Behind each rear wheel of a drilling rig lies a machinery bay, and this is its floor: it carries a diesel of about 355 kg on one side of the rig, a fuel tank on the other, and a levelling jack on both. Take as datum the corner where the frame side meets the bulkhead. An outer skirt runs parallel to the frame side at 597.5 mm and begins to taper 845 mm behind the bulkhead. The jack's axis is 145 mm back and 472.5 mm out; its 20 mm flange sits on top with four M12 screws on a 124 mm square, its 50 mm rod passes down, and it pushes up with 105 kN. The engine or tank is centred 535 mm back and 267.5 mm out, on four M10 points 540 x 340 mm apart; the engine mounts' studs are 18 mm long. A drain lies under that centre. Yearly need: 120.

Since the jack's flange sits on top, its push tries to tear the screws out of the floor: 105 / 4 = 26 kN each. That sets the thickness. I use 20 mm S355, so an M12 x 35 screw has 15 mm of thread below the flange and the engine mounts' 18 mm studs fit fully. No loose nuts are needed on the underside, where they would meet rock and mud.

The plate is a plain laser-cut rectangle, 835 x 597.5 mm. It is welded to frame side, bulkhead and skirt, and the jack stands close to the last two, so its load has a short way to go. The rear edge ends 30 mm past the last screws, before the skirt tapers.

Two 60 mm holes pass the jack's rod, with 5 mm all round, and give access to the drain. All holes go straight through, so the same plate turned over serves the other side.

The part in build123d (millimetres):

```python
"""Bay floor. x points forward and y outward; the corner of frame side and bulkhead is at x = -1990, y = 262.5, and z = 0 is the middle of the plate's thickness."""

from functools import cache
from build123d import *

X, Y, Z = Vector(1, 0, 0), Vector(0, 1, 0), Vector(0, 0, 1)


def grid(us, vs):
    return [(u, v) for u in us for v in vs]


HALF = 875
FRAME_Y = 250
FRAME_T = 25
BELLY = 410
FRAME_OUT = FRAME_Y + FRAME_T / 2
SKIN, SKIRT_T, WALL_T = 3, 12, 10
TAPER_X = -2835
SKIRT_IN = HALF - SKIN - SKIRT_T
ARCH_X = -1350
ARCH_R = 630
MID_WALL = ARCH_X - ARCH_R
BAY_TOP = BELLY + 20
REAR_JACK = (-2135, 735)
JACK_BOLTS = grid((-62, 62), (-62, 62))
BAY_UNIT, BAY_BOLTS = (-2525, 530), grid((-270, 270), (-170, 170))


def shape(*corners):
    """A polygon; a corner (u, v, r) is rounded."""
    with BuildSketch() as sketch:
        Polygon(*[corner[:2] for corner in corners], align=None)
        for u, v, r in (corner for corner in corners if len(corner) == 3):
            fillet(sketch.vertices().sort_by_distance((u, v, 0))[0], r)
    return sketch.sketch


def oblong(u0, u1, v0, v1, r=0):
    return shape(*[(*corner, r) if r else corner for corner in ((u0, v0), (u1, v0), (u1, v1), (u0, v1))])


def prism(sketch, start, end, axis="z", mode=Mode.ADD):
    """A sketch in (y, z), (x, z) or (x, y), extruded along x, y or z from start to end."""
    plane, way = {"x": (Plane.YZ, X), "y": (Plane.XZ, Y), "z": (Plane.XY, Z)}[axis]
    extrude(sketch.moved(Pos(way * start) * plane.location), amount=end - start, dir=way, mode=mode)


def plate(sketch, thick):
    prism(sketch, -thick / 2, thick / 2)


def holes(d, points):
    """Through a plate."""
    with Locations(*points):
        Hole(d / 2)


@cache
def make_bay_floor():
    with BuildPart() as p:
        plate(oblong(TAPER_X + 10, MID_WALL - WALL_T, FRAME_OUT, SKIRT_IN), BAY_TOP - BELLY)
        holes(10, [(BAY_UNIT[0] + x, BAY_UNIT[1] + y) for x, y in BAY_BOLTS])
        holes(12, [(REAR_JACK[0] + x, REAR_JACK[1] + y) for x, y in JACK_BOLTS])
        holes(60, [REAR_JACK, BAY_UNIT])  # the jack's rod, and the drain of sump or tank
    return p.part


result = make_bay_floor()
```
